Needed: 1,200 a year, two for each ion source. Each spacer holds an extractor disc a fixed distance below its support plate, and an M2 screw passes down through it into the disc. Datum: the spacer's own axis, and the disc's upper face.

- Plate underside: height 3.0 mm. The plate's arm is only 4.4 mm wide here.
- Disc: flat, with a tapped M2 hole on the axis.
- A round stub, 5.17 mm in diameter, stands parallel with its centre 5.5 mm away. It is at the same voltage.
- The spacer should not spin while the screw is tightened, as there is no room for a tool.
- Light load: the pair carries 1.5 N in a knock.
- High vacuum, baked at 150 °C; no trapped burrs.

Hexagon bar answers the spinning. With 5.5 mm across flats, one flat faces the neighbouring stub with 0.17 mm to spare. The corners reach 3.18 mm from the axis but the stub is only 2.92 mm away, so the spacer catches on it and cannot turn.

The hexagon is 2.1 mm high. Above it a 3.8 mm collar brings the height to 3 mm and seats fully on the 4.4 mm arm, where the hexagon would overhang. Both ends of the hexagon are chamfered to a 5.3 mm round face.

A plain 2.2 mm hole clears the M2 screw, so the thread is only in the disc and the screw draws the joint tight. The bar is 304L, turned, drilled and parted, then deburred.

CAD program (CadQuery, mm):

```python
"""Hex spacer."""

import math

import cadquery as cq

HEX_AF = 5.5
HEX_H = 2.1
HEX_CHAMFER = 0.6
HEX_FACE_D = 5.3
HEX_COLLAR_D = 3.8
SPACER_H = 3
M2_CLEAR = 2.2

turned = (
    cq.Workplane("XY")
    .circle(HEX_FACE_D / 2 + HEX_CHAMFER)
    .extrude(HEX_H)
    .edges("%CIRCLE")
    .chamfer(HEX_CHAMFER)
)
collar = cq.Workplane("XY").circle(HEX_COLLAR_D / 2).extrude(SPACER_H)

spacer = (
    cq.Workplane("XY")
    .polygon(6, HEX_AF / math.cos(math.pi / 6))
    .extrude(HEX_H)
    .intersect(turned)
    .union(collar)
    .faces(">Z")
    .workplane(origin=(0, 0, SPACER_H))
    .hole(M2_CLEAR)
)

result = spacer
```
